A long steel crank runs from a snow thrower's chute gear back to the operator, below the control panel. It needs a bearing near its rear end.

- The crank is a straight 10 mm rod there, turned by hand, a few turns at a time.
- Measured from the rod's axis, the panel offers two 12 mm bosses with 6 mm screws from below. Their ends are 185 mm up. Seen from the machine's front, one is 2 mm to the right, the other 67 mm to the left.
- The panel's rear wall begins 24 mm behind the screws.
- A hand leaning on the crank's knob with 50 N loads this bearing with about 65 N, sideways or up and down.
- The rod must still slide lengthwise when the crank is fitted.
- Outdoors, no lubrication expected. 50,000 a year.

Slow hand turning at 65 N needs no bush; a hole in steel sheet will do. So the support is a single hanger of 2.5 mm DC01, blanked, bent once at the top and zinc plated.

The hole is 10.3 mm, loose enough for the rod to slide through and turn when the sheet stands a little out of square.

Sideways load is the hard case, because the rod hangs 185 mm below the screws: 65 N there makes 12 Nm. The plate stands across the rod and takes this in its own plane. The bosses, 69 mm apart, see about 175 N each. The plate is therefore 93 mm wide at the top, where it spans both screws, and narrows to 27 mm round the rod.

The bend lies 16 mm behind the screws. That keeps the screw heads' flanges clear of its inside radius, and the plate clear of the panel's rear wall.

The part in FreeCAD (millimetres):

```python
"""Crank support, drawn in the machine's axes: x to the right as seen from the front, y to the rear, z up.
The rod's axis lies at x = 55, z = 770, and the screws at y = 932."""

import FreeCAD as App
import Part
from FreeCAD import Vector

CLEAR = {5: 5.5, 6: 6.6, 8: 9}
CHUTE_X = 92
CHUTE_M = 3
CHUTE_TEETH = 14
CHUTE_WORM_PD = 32
ROD_D = 10
ROD_X = CHUTE_X - (CHUTE_WORM_PD + CHUTE_M * CHUTE_TEETH) / 2
ROD_Z = 770
BOSS_Z = 955
STAND_T = 2.5
HANGER_Y = 948
HANGER_SCREWS = [(-12, 932), (57, 932)]

a, y = HANGER_SCREWS[0]


def edge_at(shape, x, y, z):
    point = Part.Vertex(x, y, z)
    return min(shape.Edges, key=lambda e: e.distToShape(point)[0])


# upright plate
front = HANGER_Y - STAND_T
middle = HANGER_Y - STAND_T / 2
outline = Part.makePolygon([
    Vector(a - 12, front, BOSS_Z),
    Vector(a - 12, front, BOSS_Z - 25),
    Vector(ROD_X - 13, front, ROD_Z - 14),
    Vector(ROD_X + 14, front, ROD_Z - 14),
    Vector(ROD_X + 14, front, BOSS_Z),
    Vector(a - 12, front, BOSS_Z),
])
plate = Part.Face(outline).extrude(Vector(0, STAND_T, 0))
plate = plate.makeFillet(20, [edge_at(plate, a - 12, middle, BOSS_Z - 25)])
plate = plate.makeFillet(11, [
    edge_at(plate, ROD_X - 13, middle, ROD_Z - 14),
    edge_at(plate, ROD_X + 14, middle, ROD_Z - 14),
])

# flange under the hanger, with the bend between the two
flange = Part.makeBox(
    ROD_X + 14 - (a - 12), front - (y - 11), STAND_T,
    Vector(a - 12, y - 11, BOSS_Z - STAND_T),
)
sheet = plate.fuse(flange).removeSplitter()
sheet = sheet.makeFillet(STAND_T, [edge_at(sheet, 0, front, BOSS_Z - STAND_T)])
sheet = sheet.makeFillet(2 * STAND_T, [edge_at(sheet, 0, HANGER_Y, BOSS_Z)])

# holes for the rod and the screws
holes = [
    Part.makeCylinder((ROD_D + 0.3) / 2, 3 * STAND_T, Vector(ROD_X, front - STAND_T, ROD_Z), Vector(0, 1, 0))
]
for sx, sy in HANGER_SCREWS:
    holes.append(Part.makeCylinder(CLEAR[6] / 2, 3 * STAND_T, Vector(sx, sy, BOSS_Z - 2 * STAND_T)))

result = sheet.cut(holes)
Part.show(result)
```
